A robot's slim column needs a brace from its foot out to the deck on the left side. One is needed a year; the robot works indoors.

Measure from the middle of the column's front face at deck level: x left, y back, z up. The column's flat front reaches x = 45. Two M6 screws enter it at x = 12, z = 87 and 160, through a clamping plate that lies over your part and is 175 mm high.

On the deck lies a 16 mm square bar, 150 mm long. The line of its front face starts at x = 58.7, y = 1.7 and runs outward and back at 48 degrees to the column's front. Its M4 threads are 26, 90 and 154 mm along that line, 8 mm up. An electronics frame begins at y = 148.

A sideways pull on the robot puts 538 N, up or down, into the bar's middle.

The two mating faces meet at 48 degrees, so one bend in a sheet joins them without a weld. I use 4 mm 5052, which bends well, with a 5 mm inside radius.

The front flange is 175 mm high, like the clamping plate, and lies flat on the column. The web runs 188 mm out from the bend and stops over 6 mm short of the electronics frame. It falls from full height at the column to under 60 mm at its end, as the bending does.

The load acts 107 mm outboard of the column screws: 538 × 0.107 = 57.6 N m. Over their 73 mm spacing that is 789 N each, or 834 N with the vertical share. On a 6 mm screw in 4 mm sheet this presses with 35 MPa, even with no help from clamping.

Two windows lighten the web and leave a diagonal between them. A strip 17 mm high stays whole along the bottom for the M4 screws.

The model, in FreeCAD:

```python
"""Left gusset."""

import math
import FreeCAD as App
import Part
from FreeCAD import Vector

CLEAR = {2.5: 2.9, 3: 3.4, 4: 4.5, 5: 5.5, 6: 6.6}

FOOT_H = 175
GUSSET_T, GUSSET_ANGLE, GUSSET_L, GUSSET_EDGE = 4, 48, 188, 55
CLEAT = 16
foot_screws = [Vector(12, -GUSSET_T, z) for z in (87, 160)]
GUSSET_R = 5
GUSSET = App.Placement(Vector(GUSSET_EDGE, GUSSET_R, 0), App.Rotation(Vector(0, 0, 1), GUSSET_ANGLE)) * App.Placement(Vector(0, -GUSSET_R, 0), App.Rotation())  # inner face of the slanted web
gusset_screws = [Vector(GUSSET_L / 2 - 4 + x, -GUSSET_T, CLEAT / 2) for x in (-64, 0, 64)]


def outline(corners):
    """A closed face through corners (x, z), or (x, z, radius) where they are rounded."""
    points = [Vector(c[0], 0, c[1]) for c in corners]
    bends = []
    for i, corner in enumerate(corners):
        point = points[i]
        if len(corner) == 2:
            bends.append([point])
            continue
        radius = corner[2]
        before = (points[i - 1] - point).normalize()
        after = (points[(i + 1) % len(points)] - point).normalize()
        half_angle = before.getAngle(after) / 2
        setback = radius / math.tan(half_angle)
        middle = point + (before + after).normalize() * (radius / math.sin(half_angle) - radius)
        bends.append([point + before * setback, middle, point + after * setback])
    edges = []
    for i, bend in enumerate(bends):
        edges.append(Part.LineSegment(bends[i - 1][-1], bend[0]).toShape())
        if len(bend) == 3:
            edges.append(Part.Arc(*bend).toShape())
    return Part.Face(Part.Wire(edges))


def drill(shape, points, d, depth):
    """A round hole along +y from each point."""
    return shape.cut([Part.makeCylinder(d / 2, depth, p, Vector(0, 1, 0)) for p in points])


def make_left_gusset():
    t = GUSSET_T
    through = Vector(0, -t, 0)
    windows = ([(15, 17, 4), (46, 17, 4), (63, 38, 4), (88, 95, 4), (15, 139, 4)], [(79, 17, 4), (170, 17, 4), (170, 43, 6), (100, 87, 4), (73, 33, 4)])

    foot = Part.makeBox(GUSSET_EDGE - 1, t, FOOT_H, Vector(1, -t, 0))
    foot = drill(foot, foot_screws, CLEAR[6], t)

    section = Part.Face(Part.makePolygon([Vector(GUSSET_EDGE, y, z) for y, z in ((-t, 0), (0, 0), (0, FOOT_H), (-t, FOOT_H), (-t, 0))]))
    bend = section.revolve(Vector(GUSSET_EDGE, GUSSET_R, 0), Vector(0, 0, 1), GUSSET_ANGLE)

    web = outline([(0, 0), (0, FOOT_H), (14, FOOT_H, 6), (GUSSET_L + 26, 34), (GUSSET_L + 26, 0)]).extrude(through)
    web = web.cut(outline([(GUSSET_L, -1), (GUSSET_L + 40, -1), (GUSSET_L + 40, 60), (GUSSET_L - 14, 70), (GUSSET_L, 46)]).extrude(through))
    for window in windows:
        web = web.cut(outline(window).extrude(through))
    web = drill(web, gusset_screws, CLEAR[4], t)

    return foot.multiFuse([bend, web.transformed(GUSSET.toMatrix())]).removeSplitter()


result = make_left_gusset()
Part.show(result)
```
